- Lines a robot joint's hollow motor shaft, so that wires never touch it, and carries the output's code ring.
- Datum: the floor of its seat in the output flange. The seat is 24.8 mm wide and 5 mm deep, with a 22.1 mm opening beyond it.
- Motor shaft: bore 27 mm, from 6 to 107 mm behind the datum, up to 5,600 rpm.
- Code ring: bore 24.8 mm, from 111.4 to 116.1 mm, held by set screws; it needs 1 mm of travel forward for setting.
- A plastic bush, bore 24.85 mm, steadies the free end from 116.6 mm; its floor is at 120.1 mm. These parts scatter by 0.8 mm in length.
- A 7.5 mm wire bundle and a 6 mm air hose pass through and twist as the joint turns by up to 360 degrees each way.
- Yearly need: 400.

The load is only the wires' drag, so space decides. Drawn 6061 tube of 25.4 mm outside and 22.1 mm inside leaves 0.8 mm to the spinning shaft, and its bore matches the flange's opening, so nothing steps inward there.

Only the ends are turned, to 24.77 mm. The front seat is 5 mm long and is bonded in the flange against the seat's floor. The rear seat is 8.7 mm long and serves both the code ring and the bush. Its shoulder lies 1 mm ahead of the ring's place, which gives the travel for setting.

The tube is 119.1 mm long. It ends 1 mm short of the bush's floor, so the 0.8 mm of scatter can't press it home, and 2.5 mm still lie in the bush. The inside edges are chamfered, 0.4 mm at the rear and 0.2 mm at the front, so they don't cut the wires.

CAD program (CadQuery, mm):

```python
"""Cable tube 25. The datum, the floor of the flange's seat, lies at z = 7, and the tube runs back from it toward -z."""

import cadquery as cq

SLIP = 0.03

FACE = 6
SPLINE_Z = -3
SPIGOT_H = 2.5
FRONT_W = 4
SPRING_H = 1
BACK_WALL = 10
PILLAR_LOW = 8
PILLAR_HIGH = 10
BOARD_T = 1.6
CHIP_H = 0.9
READ_GAP = 0.4
STACK_PLAY = 1  # gear, housing, brake, pillars and board add up within 0.8: room before the tube's end, and travel of each code ring to its shoulder
SHIELD_T = 1.5
WINDING_AIR, LINER_T, LINER_GAP = 2.5, 1.2, 0.3  # the front end winding stands clear of metal, the rear one lies in a liner

# A joint size, with the levels that follow from its parts.
winding, brake_h = 4, 16
gear_l, stack = 34, 18
tube_d, tube_seat = (22.1, 25.4), 24.8

back = SPLINE_Z - gear_l
nose = back + 1
stack_top = nose - SHIELD_T - WINDING_AIR - winding
stack_end = stack_top - stack
floor = stack_end - winding - LINER_GAP - LINER_T
rear_face = floor - BACK_WALL
brake_back = rear_face - brake_h
board_z = brake_back - PILLAR_LOW
board_top = board_z - BOARD_T
output_ring_z = board_top - CHIP_H - READ_GAP
retainer_z = board_top - PILLAR_HIGH
tube_end = retainer_z + STACK_PLAY

way, outer, seat = tube_d[0] / 2, tube_d[1] / 2, (tube_seat - SLIP) / 2
top, shoulder, ring_stop = FACE + SPIGOT_H - 1.5, SPLINE_Z + FRONT_W + SPRING_H, output_ring_z + STACK_PLAY
tube = (
    cq.Workplane("XZ")
    .polyline([(way, top - 0.2), (way + 0.2, top), (seat - 0.3, top), (seat, top - 0.3), (seat, shoulder), (outer, shoulder), (outer, ring_stop), (seat, ring_stop),
               (seat, tube_end + 0.2), (seat - 0.2, tube_end), (way + 0.4, tube_end), (way, tube_end + 0.4)])
    .close()
    .revolve(360, (0, 0, 0), (0, 1, 0))
)

result = tube
```
